- Left of two arms with which a toy car sweeps a 60 mm, 5 g ball into its barrel. The ball's centre rises from 30 to 40 mm above the floor.
- Reach wanted: about 80 mm from the hinge axis.
- Swing: 62 degrees outward to 86.5 degrees inward of straight ahead.
- Opposite arm: hinged 101 mm away, closing at the same time. Its slot is centred 40.4 mm above the floor and widens from 10.6 mm, at 24.5 mm from its hinge, to 24.6 mm at 78 mm. This arm must pass through.
- Spindle: 5.3 mm round with flats 4.2 mm apart, z 38.8 to 48 from the floor, with an ST2.2 hole in its top.
- Bearing: 7.8 mm bore, its top at z 41.
- Torque: up to 0.09 N m, then a clutch skips.
- Clutch spring: 7.4 mm across, round the spindle. It pushes up on this arm's end in the bearing, at z 38.8, with 14 N, and with 15 N as the clutch skips.
- Indoors; 30,000 a year.

When both arms are shut they lie almost in line, only 7 degrees apart, so they overlap over a good part of their length. The outer part of this blade then lies in the narrow end of the slot, and its root side in the wide end. So it tapers from about 25 mm high at the root to 7.2 mm at the tip. At 50 mm it still clears the slot's lower edge by a little over 1 mm.

It's ABS, moulded flat, with two slides for the knuckle. The blade is 2.7 mm thick and 80.5 mm long from the hinge. It has a tapered window 26 mm long. Beside that, with 1.1 N at the tip, bending stays around 5 MPa.

The knuckle, 7.8 mm across, has a flatted socket for the spindle and a sunk seat for the screw. Below it a 7.6 mm journal runs in the bearing. The journal's end is the clutch spring's seat, and the screw holds the arm down against that spring. A haunch thickens the blade by up to 1.8 mm toward the knuckle, where the torque comes in.

The part in CadQuery (millimetres):

```python
"""Tongue."""

import math
import cadquery as cq

RIB_DRAFT = 0.6
PLAY = 0.2  # of moulded running fits, on the diameter
SMALL_CLEAR = 2.4
SMALL_SINK = 4.7
ARM_OPEN = 22
SPINDLE_Z = (16.5, 48)
SPINDLE_TOP = 5.5
SPINDLE_FLATS = 4.2
LEVER_AT = 150
JOURNAL_D = 7.6
JOURNAL_Z = 38.8
KNUCKLE_D, KNUCKLE_Z, BLADE, HAUNCH, HAUNCH_L = 7.8, (41.3, 53.2), (1.4, 4.1), 1.8, 16
ARM_L, ARM_ROOT, ARM_MID, ARM_EDGE_R = 80.5, 12.8, 40.4, 0.5
TONGUE_R, TONGUE_WINDOW = 3.6, ((16, 5.6), (42, 2.2))  # place and half height of the window's ends


def tan(degrees):
    return math.tan(math.radians(degrees))


def along_y(y):
    """Sketch in z and x, extrude toward +y."""
    return cq.Workplane("ZX", origin=(0, y, 0))


def cone(y0, y1, d):
    """Round tool of diameter d at y0, which narrows toward y1."""
    h = abs(y1 - y0)
    return cq.Solid.makeCone(d / 2, d / 2 - h * tan(RIB_DRAFT), h, cq.Vector(0, y0, 0), cq.Vector(0, y1 - y0, 0))


KNUCKLE_SEAT = SPINDLE_Z[1] + 2
ARM_TOP, ARM_LOW = KNUCKLE_Z[1], 2 * ARM_MID - KNUCKLE_Z[1]
ARM_HEEL = [(ARM_ROOT, ARM_LOW), (ARM_ROOT, KNUCKLE_Z[0]), (-KNUCKLE_D / 2, KNUCKLE_Z[0]), (-KNUCKLE_D / 2, ARM_TOP)]

tip = ARM_L - TONGUE_R
(near, tall), (far, low) = TONGUE_WINDOW
mid = ARM_MID - 1
window = (
    cq.Sketch()
    .polygon([(near, mid - tall), (far, mid - low), (far, mid + low), (near, mid + tall), (near, mid - tall)])
    .vertices()
    .fillet(1.6)
)


def blade(z0, z1):
    """x runs along the arm and y up."""
    plate = (
        cq.Workplane("XY", origin=(0, 0, z0))
        .polyline([(tip, ARM_MID - TONGUE_R), *ARM_HEEL, (5, ARM_TOP)])
        .spline(
            [(26, ARM_MID + 9), (48, ARM_MID + 5.8), (tip, ARM_MID + TONGUE_R)],
            tangents=[(1, 0), (1, 0)],
            includeCurrent=True,
        )
        .threePointArc((ARM_L, ARM_MID), (tip, ARM_MID - TONGUE_R))
        .close()
        .extrude(z1 - z0)
    )
    return plate.cut(cq.Workplane("XY", origin=(0, 0, z0)).placeSketch(window).extrude(z1 - z0))


# the blade lies outboard of the knuckle and thickens toward it
r = KNUCKLE_D / 2
knuckle_l = KNUCKLE_Z[1] - KNUCKLE_Z[0]
knuckle = (
    along_y(KNUCKLE_Z[0])
    .circle(r)
    .extrude(knuckle_l)
    .union(along_y(KNUCKLE_Z[0]).center(BLADE[0] / 2, 0).rect(BLADE[0], KNUCKLE_D).extrude(knuckle_l))
    .union(
        along_y(KNUCKLE_Z[0])
        .polyline([(BLADE[0], 0), (BLADE[0] - HAUNCH, 0), (BLADE[0] - HAUNCH, r), (BLADE[0], HAUNCH_L)])
        .close()
        .extrude(knuckle_l)
    )
)

socket_l = SPINDLE_Z[1] - JOURNAL_Z
socket = (
    along_y(JOURNAL_Z)
    .transformed(rotate=(0, 0, 90 + LEVER_AT - 180 + ARM_OPEN))
    .rect(SPINDLE_TOP + 1, SPINDLE_FLATS + PLAY / 2)
    .extrude(socket_l, taper=RIB_DRAFT)
    .intersect(cq.Workplane(obj=cone(JOURNAL_Z, SPINDLE_Z[1], SPINDLE_TOP - PLAY / 2)))
)

arm = (
    blade(*BLADE)
    .faces(">Z")
    .edges()
    .chamfer(ARM_EDGE_R)
    .union(knuckle)
    .intersect(blade(-KNUCKLE_D, KNUCKLE_D))
    .union(along_y(JOURNAL_Z).circle(JOURNAL_D / 2).extrude(KNUCKLE_Z[0] - JOURNAL_Z))
    .cut(socket)
    .cut(along_y(KNUCKLE_Z[0]).circle(SMALL_CLEAR / 2).extrude(knuckle_l))
    .cut(cq.Workplane(obj=cone(KNUCKLE_Z[1] + 1, KNUCKLE_SEAT, SMALL_SINK)))
)

result = arm.mirror("XY")
```
